This is the large half of the first reduction gear in a servo; the motor drives it. Heights are in mm from its underside, on its own axis.

- Motor gear: 11 teeth, module 0.3, 20 degrees, profile shift +0.35, axis 9.15 away, teeth from -0.4 to 1.4. Largest torque 28.3 mN m.
- Reduction 4.6 to 4.7, backlash at least 0.05, because the motor's seat has play.
- Carried by a small gear of 11 teeth, module 0.3, shift +0.4. Its tips are turned to 3.84 diameter up to height 1.0, where a shoulder stands. The joint must pass 0.13 N m.
- Deck at -0.2, next gear at 1.3; posts stand 7.85 from the axis.
- Greased. Yearly need: 3,000.

Only 51 teeth keep the reduction in its band, at 4.64. Two such gears would normally stand 9.3 mm apart, and the axes are at 9.15. The wheel therefore has a profile shift of -0.9, which leaves 0.06 mm of backlash. Its tips reach 7.68 mm from the axis, 0.17 mm short of the posts.

A 1 mm face is enough. The tooth force is 0.0283/0.00165 = 17 N, and 1 mm matches the shoulder while clearing deck and next gear. The wheel is turned, hobbed and broached in 16MnCr5, then case-hardened, ground flat and blackened.

The hole is toothed to match the small gear, so torque passes through 11 teeth and does not rely on friction. It is 0.01 mm tight across the turned tips, which centres the wheel. For this its slots end in arcs of 3.83 mm diameter about the axis: with straight ends the hole would be 3.817 mm across at their middles, and 0.023 mm tight. The flanks have 0.005 mm of room for retaining compound, so they do not pinch.

The part in CadQuery (millimetres):

```python
"""Gear 1 wheel."""

import math
import cadquery as cq

STAGE_1 = (0.3, 11, 51, 0.35, -0.9)
STAGE_2 = (0.3, 11, 50, 0.4, -0.4)
PINION_1 = (STAGE_2[0], STAGE_2[1], STAGE_2[3])
WHEEL_1 = (STAGE_1[0], STAGE_1[2], STAGE_1[4])
PRESSURE_ANGLE, BACKLASH = 20, 0.02  # taken off every tooth: a mesh has 0.04, the first 0.06, and the output 0.4 degrees
SEAT_STEP = 0.15  # a pinion's tips are turned down by this where its wheel sits, which leaves a shoulder
SOCKET_GAP = 0.005  # at each flank of a pinion in its wheel, filled with retaining compound
LIGHT_FIT = 0.01
WHEEL_1_T = 1


def pitch_r(gear):
    return gear[0] * gear[1] / 2


def tip_r(gear):
    return pitch_r(gear) + gear[0] * (1 + gear[2])


def root_r(gear):
    return tip_r(gear) - 2.25 * gear[0]


def seat_r(gear):
    return tip_r(gear) - SEAT_STEP


def half_tooth(gear, r):
    """Half the angle that an involute tooth spans at radius r."""
    module, teeth, shift = gear
    a = math.radians(PRESSURE_ANGLE)
    b = math.acos(min(pitch_r(gear) * math.cos(a) / r, 1))
    thickness = module * (math.pi / 2 + 2 * shift * math.tan(a)) - BACKLASH
    return thickness / (module * teeth) + math.tan(a) - a - math.tan(b) + b


def polar(r, a):
    return r * math.cos(a), r * math.sin(a)


def toothed(gear):
    """A spur gear's outline, with a tooth on +x."""
    root, tip, step = root_r(gear), tip_r(gear), math.tau / gear[1]
    foot = max(root, pitch_r(gear) * math.cos(math.radians(PRESSURE_ANGLE)))
    middle = (foot + tip) / 2
    foot_half, middle_half, tip_half = [half_tooth(gear, r) for r in (foot, middle, tip)]
    outline = cq.Workplane("XY").moveTo(*polar(root, -foot_half))
    for k in range(gear[1]):
        a = k * step
        if foot > root:
            outline = outline.lineTo(*polar(foot, a - foot_half))
        outline = (
            outline.threePointArc(polar(middle, a - middle_half), polar(tip, a - tip_half))
            .threePointArc(polar(tip, a), polar(tip, a + tip_half))
            .threePointArc(polar(middle, a + middle_half), polar(foot, a + foot_half))
        )
        if foot > root:
            outline = outline.lineTo(*polar(root, a + foot_half))
        outline = outline.threePointArc(polar(root, a + step / 2), polar(root, a + step - foot_half))
    return outline.close()


def socket(pinion):
    """The broached hole that a pinion is pressed into. Its slots end in arcs about the axis, which centre on the turned tips, 0.01 tight across, and its flanks follow the involute without pinching it."""
    inner, outer, step = pitch_r(pinion) - 0.1, seat_r(pinion) - LIGHT_FIT / 2, math.tau / pinion[1]
    flank = [(r, half_tooth(pinion, r) + SOCKET_GAP / r) for r in (inner + (outer - inner) * k / 3 for k in range(4))]
    outer_half = flank[-1][1]
    outline = cq.Workplane("XY").moveTo(*polar(outer, -outer_half))
    for k in range(pinion[1]):
        outline = outline.threePointArc(polar(outer, k * step), polar(outer, k * step + outer_half))
        for r, half in flank[-2::-1]:
            outline = outline.lineTo(*polar(r, k * step + half))
        for r, half in flank:
            outline = outline.lineTo(*polar(r, (k + 1) * step - half))
    return outline.close()


gear = WHEEL_1
thickness = WHEEL_1_T
its_pinion = PINION_1

result = toothed(gear).extrude(thickness).cut(socket(its_pinion).extrude(thickness))
```
